Round the foot of a welding robot, cables lie in rolling loops that must be shielded from spatter and yet be easy to reach. This is one of two covers that together close the circle. The base has a ledge, which is the datum, and above it a rim 28 mm high, 831.8 mm in diameter at the ledge and leaning inward by 6°. The rim has M6 threads 14 mm above the ledge, at 30°, 70°, 110° and 150° on each half. At one of the two joints between the covers, the cables come in through a channel that breaks the rim over about 225 mm. Its floor is 54 mm below the ledge, and the cables pass under the covers' lower edge. Outside the covers a 2 mm plate roofs this channel, 33 mm above the ledge and 240 mm wide; its edge follows the covers at 416 mm radius, and two M5 screws hold it. Overhead the robot's column turns; its flat underside is 215 mm above the ledge and reaches out to 852 mm diameter. The loops inside reach 345 mm from the axis. Water may drip from above. 800 covers are needed a year.

The cover only has to stop spatter and knocks, so 2 mm DC01 sheet is enough, laser-cut, rolled and powder-coated. A half circle comes off sideways after four screws and lays the loops open, where a full ring would have to be lifted over the robot. The plate over the channel must come off first, with its two screws, or the end of the half meets it after 35 mm.

It carries on the slope of the rim as half a cone, 416 mm in inside radius at the ledge and 394 mm at the top. The column's edge therefore overhangs the top by 30 mm, and drips fall outside. A straight cylinder would leave only 8 mm.

The cover is 209 mm high, which keeps 6 mm of air under the turning column. Each end stops 0.1° short, so the halves meet with a gap of about 1.5 mm and never jam. The holes are 7 mm for M6, which allows for the spread of rolled sheet.

The part in CadQuery (millimetres):

```python
"""Drum. One of two halves, which come off sideways and lay the cable loops open.

z = 0 is the underside of the base, 95 below the ledge.
"""

import math
import cadquery as cq

CLEAR = {3: 3.4, 4: 4.5, 5: 5.5, 6: 6.6, 8: 9, 10: 11, 12: 13.5, 16: 17.5, 20: 22, 24: 26}
FOOT_TOP = 95
DRUM_R, DRUM_TOP_R, DRUM_TOP, DRUM_T, DRUM_GAP = 416, 394, 304, 2, 0.1  # the gap at each end of a half is in degrees

DRUM_SLOPE = (DRUM_R - DRUM_TOP_R) / (DRUM_TOP - FOOT_TOP)
DRUM_ANGLES = (30, 70, 110, 150)

slope_angle = math.atan(DRUM_SLOPE)
out, up = DRUM_T * math.cos(slope_angle), DRUM_T * math.sin(slope_angle)

drum = (
    cq.Workplane("XZ")
    .polyline([(DRUM_R, FOOT_TOP), (DRUM_R + out, FOOT_TOP + up), (DRUM_TOP_R + out, DRUM_TOP + up), (DRUM_TOP_R, DRUM_TOP)])
    .close()
    .revolve(180 - 2 * DRUM_GAP, (0, 0, 0), (0, 1, 0))
    .rotate((0, 0, 0), (0, 0, 1), DRUM_GAP)
)

# screw holes, square to the sloping wall
drill = (
    cq.Workplane(cq.Plane(origin=(DRUM_R - 14 * DRUM_SLOPE, 0, FOOT_TOP + 14), xDir=(0, 1, 0), normal=(1, 0, DRUM_SLOPE)))
    .circle((CLEAR[6] + 0.4) / 2)
    .extrude(5, both=True)
)
for angle in DRUM_ANGLES:
    drum = drum.cut(drill.rotate((0, 0, 0), (0, 0, 1), angle))

result = drum
```
